The part is the body of a sweeping roller in a household robot. It holds six strips, alternately rubber and bristle, evenly spaced and parallel to the axis, which must slide in endwise at assembly. Each strip has a T-shaped foot, 3.2 mm wide, lying between 7.05 and 8.35 mm from the axis, with a 1.5 mm neck above it, and reaches 19 mm from the axis. A plug enters each end with a hexagonal spigot, 9.9 mm across flats and 7 mm long. The plugs' flanges are 22 mm across and stand 132.4 mm apart. The roller turns at 1,300 rpm in dust and hair, and a jam puts 0.15 N m through it. Quantity: 100,000 a year.

Six identical slots and a hexagonal bore, all running the full length, describe an extrusion. It is ABS, sawn to 132.4 mm.

The core is 20 mm across, which leaves about 1.5 mm of material over each strip's foot. The slots are 3.4 mm wide at the foot and 1.6 mm at the neck, so a strip slides in by hand but can't pull out. At a jam its tip carries 0.15 / 0.019 = 8 N at most.

The bore is 10 mm across flats, 0.1 mm over the spigot, which leaves room for adhesive. Its orientation matters. With a flat facing each slot, the wall under the slot is 7 − 5 = 2 mm. With a corner there it would be 7 − 5.8 = 1.2 mm, just where the section is weakest. So the flats face the slots.

The part in CadQuery (millimetres):

```python
"""Roller core."""

import math
import cadquery as cq

CORE_R = 10
CORE_L = 132.4
CORE_AF = 10
STRIPS = 6

STRIP_FOOT = [(CORE_R - 3, -1.7), (CORE_R - 1.6, -1.7), (CORE_R - 1.6, -0.8), (CORE_R + 1, -0.8), (CORE_R + 1, 0.8), (CORE_R - 1.6, 0.8), (CORE_R - 1.6, 1.7), (CORE_R - 3, 1.7)]  # a T-slot

hexagon = (
    cq.Workplane("XY")
    .polygon(6, 2 * CORE_AF / math.sqrt(3))
    .extrude(CORE_L / 2, both=True)
    .rotate((0, 0, 0), (0, 0, 1), 30)
)
strip_foot = cq.Workplane("XY").polyline(STRIP_FOOT).close().extrude(CORE_L / 2, both=True)

core = cq.Workplane("XY").circle(CORE_R).extrude(CORE_L / 2, both=True).cut(hexagon)
for k in range(STRIPS):
    core = core.cut(strip_foot.rotate((0, 0, 0), (0, 0, 1), k * 360 / STRIPS))

result = core
```
